This is the left outer wall of a restaurant noodle cooker, and the door through which a fitter reaches the lifts. One person should get it off without touching the bay's top.

x runs outward from the machine's centreline, y back from the front face, z up from the floor. M4 seats at x = 302.5 carry it. At z 470: y 202, 258, 377, 433, 552, 608. Also (y, z) = (202, 770), (608, 617), (163, 647), (297, 770), (686, 617). The front column's flange ends at x 302.5, y 0 to 9. The bay floor's underside is at z 190, with M4 nuts at x 288, y 100 and 600. A rear tab at y 698.8 has one at x 256, z 245. The rear panel's edge is at x 244; the backsplash starts at z 809. The bay top's skirt hangs outside at x 303.8, down to z 836.5; its roof is at 848.8. Splashes and wiping; 200 a year.

The skirt leaves 1.3 mm outside the seats, so the panel is 1.2 mm 304, laser-cut and folded. Eleven seats back the large face, so it needs no stiffeners.

The top edge ends at 847, which is 10.5 mm up inside the skirt. Water sheds over it, yet once unscrewed the panel drops that far and comes away sideways. At under 5 kg, one person can handle it.

Two returns close the bay. The bottom one goes 22.5 mm under the floor and takes two screws from below. The rear one reaches in to x 244.5, next to the rear panel, takes one screw and stops at z 808, under the backsplash. Both only point inward, so neither hooks on anything when the panel drops and moves out. The front edge laps the column's flange.

The eleven face holes are 5.5 mm for M4, because seats on a welded frame won't all line up exactly.

The model, in OpenSCAD:

```openscad
// Left side panel. Here x runs to the machine's right, so the finished panel lies at negative x.

$fn = 96;
eps = 0.1;

SKIN = 1.2;
TUBE = 25;
M4_CLEAR = 4.5;
SEAM = 0.5;
CORNER = 2 * SKIN + 0.2;  // a flange stops this far short of its neighbour's outer face
CABINET_DEPTH = 700;
BOTTOM = 190;
BAY_Z = 850;
FRAME_HALF = 244.5;
SIDE_X = 302.5;  // inner face of the side panels
FRAME_BACK = CABINET_DEPTH - SKIN;
REAR_Y = FRAME_BACK - TUBE / 2;
RAIL_START = SKIN + TUBE;
REAR_PANEL_TOP = 808;
FLOOR_SCREW_X = 288;
FLOOR_SCREWS = [100, 600];
FRAME_SCREWS = [245, 458];
COLUMN_SCREW_X = 256;
POST_PITCH = 175;
POST_YS = [for (k = [0:2]) 230 + k * POST_PITCH];
LOWER_GUIDE_Z = 470;
GUIDE_SCREW_V = 28;
BRIM_SCREW_V = 67;
GUIDE_DOTS = [for (y = POST_YS, v = [-GUIDE_SCREW_V, GUIDE_SCREW_V]) [y + v, LOWER_GUIDE_Z]];
WEB_DOTS = [[POST_YS[0] - GUIDE_SCREW_V, 770], [POST_YS[2] + GUIDE_SCREW_V, 617]];
BRIM_DOTS = [[POST_YS[0] - BRIM_SCREW_V, 647], [POST_YS[0] + BRIM_SCREW_V, 770]];
REAR_DOT = [REAR_Y, 617];
SIDE_SCREWS = concat(GUIDE_DOTS, WEB_DOTS, BRIM_DOTS, [REAR_DOT]);

// A rectangle running to -x and +y from the origin, with the corner there rounded.
module rounded_corner(width, height, r) {
    hull() {
        translate([-r, r]) circle(r);
        translate([-width, 0]) square([width - r, height]);
        translate([-width, r]) square([width, height - r]);
    }
}

// Profile of a folded sheet with its outer corner at the origin; the inside radius is t.
module fold(width, height, t = SKIN) {
    difference() {
        rounded_corner(width, height, 2 * t);
        translate([-t, t]) rounded_corner(width, height, t);
    }
}

module right_side_panel() {
    out = SIDE_X + SKIN;
    under = BOTTOM - SKIN;
    difference() {
        union() {
            // floor flange
            translate([out, CABINET_DEPTH - CORNER, under])
                rotate([90, 0, 0])
                    linear_extrude(CABINET_DEPTH - CORNER - RAIL_START - 2)
                        fold(out - FLOOR_SCREW_X + 8, BAY_Z - 3 - under);
            // rear flange
            translate([out, CABINET_DEPTH, under + CORNER])
                linear_extrude(REAR_PANEL_TOP - under - CORNER)
                    mirror([0, 1])
                        fold(out - FRAME_HALF, CABINET_DEPTH - SEAM);
            // side skin
            translate([SIDE_X, SEAM, under + CORNER])
                cube([SKIN, CABINET_DEPTH - CORNER - SEAM, BAY_Z - 3 - under - CORNER]);
        }
        for (p = SIDE_SCREWS)
            translate([SIDE_X - eps, p[0], p[1]])
                rotate([0, 90, 0])
                    cylinder(d = 5.5, h = SKIN + 2 * eps);
        translate([COLUMN_SCREW_X, CABINET_DEPTH + eps, FRAME_SCREWS[0]])
            rotate([90, 0, 0])
                cylinder(d = M4_CLEAR, h = SKIN + 2 * eps);
        for (y = FLOOR_SCREWS)
            translate([FLOOR_SCREW_X, y, under - eps])
                cylinder(d = M4_CLEAR, h = SKIN + 2 * eps);
    }
}

mirror([1, 0, 0]) right_side_panel();
```
